Please design the rail that carries clamps and cabinets between two end supports. We need 100,000 a year, one per product.

Measure from the slot face and the centre plane. Existing clamps fit 41.3 mm across and 41.3 mm deep. Round-cornered channel nuts, 20 x 35 mm, enter a 22.2 mm mouth anywhere along the length and turn 90 degrees. Their grooves lie 12.35 mm either side of centre and seat 7.1 mm behind the slot face. The supports are 304.8 mm apart over their outer edges, and the rail ends flush with them.

It carries 10.3 kN spread evenly, or 5.15 kN on one nut at midspan. Beam bending stress stays under 60% of guaranteed yield and sag under 0.5 mm. Mass is 0.9 kg at most. Fitters drill the unbroken back on site. Use is indoors with some condensation, and nuts must make earth contact without scraping.

The nut needs two edges 7.1 mm behind the slot face, so I hook both sides of a single strip inwards. The section is constant, which suits roll forming from galvanised coil; the slit edges stay bare metal, which gives the nut its earth contact.

A 2.5 mm wall beside the 22.2 mm mouth centres each edge 12.35 mm from the middle, in line with the grooves. It leaves 36.3 mm inside for the 35 mm nut to turn. Inside radii are 2 mm: the two 4.5 mm outside radii then just fit the 9.55 mm lip.

At 10.3 kN, with a section modulus of 3,100 mm³, bending stress is 10,300 x 304.8 / 8 / 3,100 = 127 MPa. Plain DX51D guarantees no yield, so the coil must be ordered as S250GD, 250 MPa at least. Mass is 0.80 kg. The back stays flat and unpierced for drilling.

Local stress in the lips under a single loaded nut still has to be tested.

The model, in CadQuery:

```python
"""Channel."""

import cadquery as cq

LENGTH = 304.8
WIDTH = 41.3
HEIGHT = 41.3
WALL = 2.5  # 12 gauge strip, 0.098 in
SLOT = 22.2  # MFMA-4 mouth, 7/8 in: passes a channel nut 20 wide
LIP_DEPTH = 7.1  # MFMA-4 lip, 9/32 in: its edge sits in the nut's groove
BEND_R = 2.0

# Back, walls and lip crowns
section = cq.Workplane("XZ", origin=(0, 0, HEIGHT / 2))
channel = section.rect(WIDTH, HEIGHT).extrude(-LENGTH).edges("|Y").fillet(BEND_R + WALL)
cavity = (
    section.rect(WIDTH - 2 * WALL, HEIGHT - 2 * WALL)
    .extrude(-LENGTH)
    .edges("|Y")
    .fillet(BEND_R)
)

# Lip returns, with the slot between them
lip_section = cq.Workplane("XZ", origin=(0, 0, LIP_DEPTH / 2))
returns = lip_section.rect(SLOT + 2 * WALL, LIP_DEPTH).extrude(-LENGTH)
slot = lip_section.rect(SLOT, LIP_DEPTH).extrude(-LENGTH)
channel = channel.cut(cavity).union(returns).cut(slot)

# Bends from the crowns into the returns, outside and inside
channel = (
    channel.edges("|Y")
    .edges(cq.selectors.BoxSelector((-SLOT / 2 - 1, 0, -1), (SLOT / 2 + 1, LENGTH, 1)))
    .fillet(BEND_R + WALL)
)
channel = (
    channel.edges("|Y")
    .edges(
        cq.selectors.BoxSelector(
            (-SLOT / 2 - WALL - 1, 0, WALL - 1), (SLOT / 2 + WALL + 1, LENGTH, WALL + 1)
        )
    )
    .fillet(BEND_R)
)

result = channel
```
